Closes one end of a small screw-driven slide, holding its two guide rods and the lead screw.
- Datum: the screw's axis, in the inner face; depths run outwards.
- Rods: 7 h6, at y = ±10, level with the screw. Their ends stand 5 mm deep and are tapped for M3 x 10 countersunk screws.
- Screw bearing: pressed-in bronze bush 5 x 9 x 4, starting 3 mm deep. An 8 mm collar on the screw runs against its inner end.
- At the knob end a 5 mm spindle goes on through, and a 10 mm washer rests on the outer face.
- Base: its top is 7.5 mm below the axis, with clearance holes at y = ±16, 4.25 mm deep from the datum. M3 screws come up 5.3 mm through them.
- A moving top passes 6.5 mm above the axis.
- Thrust: up to 1,000 N outwards from the collar, when someone winds the slide into its stop.
- One part should serve either end. 6,000 a year.

Rods and screw must stay parallel, so their three seats are cut in one set-up from the inner face of a milled 6061-T6 block. It is 8.5 mm thick, 40 mm wide and 13.5 mm high, and its top stays 0.5 mm under the passing part.

The rod seats are blind, 5 mm deep. The rod ends bottom in them, which fixes the distance between the two blocks. Countersunk holes through the remaining 3.5 mm take the M3 screws, whose heads end flush outside.

The bearing seat is 9 mm across and 7 mm deep, so the bush sits 3 mm in and leaves room for the collar. Behind it a 1.5 mm floor takes the thrust: 1,000/(π x 9 x 1.5) = 24 MPa in shear. A 5.5 mm passage lets the spindle through at the knob end and does no harm at the other.

Two M3 holes, 9 mm deep, rise from the foot. They pass the rod seats with 1 mm of metal between.

The part in FreeCAD (millimetres):

```python
"""End block. Origin: on the screw's axis, in the inner face."""

import FreeCAD as App
import Part
from FreeCAD import Vector

SLIDE_W = 40
BASE_T = 6
BLOCK_T, BLOCK_H = 8.5, 13.5
AXIS_Z = 13.5  # rods and lead screw, above the base's underside
M3 = 3
CLEAR = {M3: 3.4}
SINK = {M3: 6.72}
BLIND_DRILL = 9
FOOT_Y = 16  # two screws from below hold each end block
ROD_D, ROD_Y = 7, 10
ROD_SEAT = 5
PASSAGE_D = 5.5
BEARING_D = 9
BEARING_SEAT = 7
ROD_HOLES = [(ROD_Y, 0), (-ROD_Y, 0)]
X = Vector(1, 0, 0)

foot = BASE_T - AXIS_Z
block = Part.makeBox(BLOCK_T, SLIDE_W, BLOCK_H, Vector(-BLOCK_T, -SLIDE_W / 2, foot))

holes = [
    Part.makeCylinder(PASSAGE_D / 2, BLOCK_T, Vector(-BLOCK_T, 0, 0), X),
    Part.makeCylinder(BEARING_D / 2, BEARING_SEAT, Vector(-BEARING_SEAT, 0, 0), X),
]
for y, z in ROD_HOLES:
    outside = Vector(-BLOCK_T, y, z)
    holes += [
        Part.makeCylinder(ROD_D / 2, ROD_SEAT, Vector(-ROD_SEAT, y, z), X),
        Part.makeCylinder(CLEAR[M3] / 2, BLOCK_T, outside, X),
        Part.makeCone(SINK[M3] / 2, 0, SINK[M3] / 2, outside, X),  # 90 degrees
    ]
for y in (FOOT_Y, -FOOT_Y):
    holes.append(Part.makeCylinder(M3 / 2, BLIND_DRILL, Vector(-BLOCK_T / 2, y, foot)))

for hole in holes:
    block = block.cut(hole)

result = block.removeSplitter()
Part.show(result)
```
